- Small vane on a stage's carriage that breaks a slotted light sensor's beam at home. 2,000 a year, indoors.
- Datum: the carriage's front end face, its flat side face, and the screw axis's height. "Out" is away from the side face.
- Fixing: two M2 pan-head screws in the side face, 3.7 and 9.9 mm behind the end face, 2.3 mm below axis height.
- Sensor, with the carriage at home: it begins 3 mm ahead of the end face and lies from 1.1 to 7.1 mm out. Its slot is 5 mm high, centred on axis height, open toward the carriage, with its floor 9 mm ahead. The beam crosses 4.6 mm ahead and 4.1 mm out, and is 1.8 mm wide.
- The carriage can overrun home by 1 mm, and nothing may touch the sensor then.
- The trip point must shift by at least 2 mm.

The leg has to pass between carriage and sensor, a gap of 1.1 mm. Steel sheet of 0.8 mm leaves 0.3 mm. The blank is laser cut from DC01, bent once, tumbled and blackened.

The leg lies flat on the carriage and the blade turns out from it at axis height, with 2.1 mm free above and below in the slot. The blade spans 2.3 to 6.3 mm out, which covers the beam with room on both sides. It reaches 5.7 mm ahead, so it trips the beam 1.1 mm before home.

One slot takes both screws. Its end centres are 8.7 mm apart and the screws 6.2 mm, which leaves 2.5 mm of shift. Set fully forward, the blade reaches 7.6 mm. In an overrun the slot's floor is 8 mm ahead, so 0.4 mm remains, or 0.3 with the screws' play.

The bend has an inside radius of 0.8 mm on a neck 2.2 mm wide, with a relief notch beside it.

The part in build123d (millimetres):

```python
"""Flag. x points ahead from the carriage's end face, y up from the fixing screws, 2.3 below axis height, and z out from the side face.

The slotted leg lies on z = 0; the blade is bent out from it into the sensor's slot.
"""

from build123d import *

FLAG_SCREW_DROP = 2.3
FLAG_T, FLAG_BEND_R, FLAG_L, FLAG_H, FLAG_CORNER = 0.8, 0.8, 15, 5.4, 0.8
FLAG_SLOT, FLAG_SLOT_W = (3.1, 11.8), 2.2       # set fully forward, the blade is 0.4 short of the floor of the sensor's slot in an overrun of 1
BLADE_REACH, BLADE_OUT, BLADE_IN, BLADE_NECK, BLADE_BACK, FLAG_RELIEF = 5.7, 6.3, 2.3, 2.2, 0.4, 0.9
BLADE_SWEEP, BLADE_SWEEP_R = 1.2, 3
FLAG_BEND_Y = FLAG_SCREW_DROP - FLAG_T / 2 - FLAG_BEND_R
FLAG_RELIEF_Y = FLAG_BEND_Y - FLAG_T / 2
BLADE_ROOT = FLAG_T + FLAG_BEND_R
NECK_X = BLADE_NECK - BLADE_BACK
FLAG_LEG = [(-BLADE_BACK, FLAG_BEND_Y, 0), (-BLADE_BACK, FLAG_RELIEF_Y, 0.3), (-BLADE_BACK - FLAG_RELIEF, FLAG_RELIEF_Y, 0.3),
            (-BLADE_BACK - FLAG_RELIEF, FLAG_H / 2, 0.3), (-FLAG_L, FLAG_H / 2, FLAG_CORNER), (-FLAG_L, -FLAG_H / 2, FLAG_CORNER),
            (NECK_X, -FLAG_H / 2, FLAG_CORNER), (NECK_X, FLAG_BEND_Y, 0)]
FLAG_BLADE = [(NECK_X, BLADE_ROOT, 0), (NECK_X, BLADE_ROOT + 0.1, 0), (NECK_X + BLADE_SWEEP, BLADE_IN, BLADE_SWEEP_R), (BLADE_REACH, BLADE_IN, 0.5),
              (BLADE_REACH, BLADE_OUT, 0.5), (-BLADE_BACK, BLADE_OUT, 0.5), (-BLADE_BACK, BLADE_ROOT, 0)]


def rounded_polygon(points):
    with BuildSketch() as shape:
        with BuildLine():
            Polyline(*[p[:2] for p in points], close=True)
        make_face()
        for x, y, radius in points:
            if radius:
                fillet(shape.vertices().sort_by_distance((x, y, 0))[0], radius)
    return shape.sketch


with BuildPart() as flag:
    extrude(rounded_polygon(FLAG_LEG), amount=FLAG_T, dir=(0, 0, 1))
    with BuildSketch():
        with Locations((-sum(FLAG_SLOT) / 2, 0)):
            SlotCenterToCenter(FLAG_SLOT[1] - FLAG_SLOT[0], FLAG_SLOT_W)
    extrude(amount=FLAG_T, mode=Mode.SUBTRACT)
    with BuildSketch(Plane.YZ.offset(NECK_X)):
        with Locations((FLAG_BEND_Y, BLADE_ROOT)):
            Circle(BLADE_ROOT)
            Circle(FLAG_BEND_R, mode=Mode.SUBTRACT)
            Rectangle(BLADE_ROOT, BLADE_ROOT, align=(Align.MIN, Align.MAX), mode=Mode.INTERSECT)
    extrude(amount=-BLADE_NECK)
    extrude(Plane.XZ.offset(-FLAG_BEND_Y - FLAG_BEND_R) * rounded_polygon(FLAG_BLADE), amount=FLAG_T, dir=(0, 1, 0))

result = flag.part
```
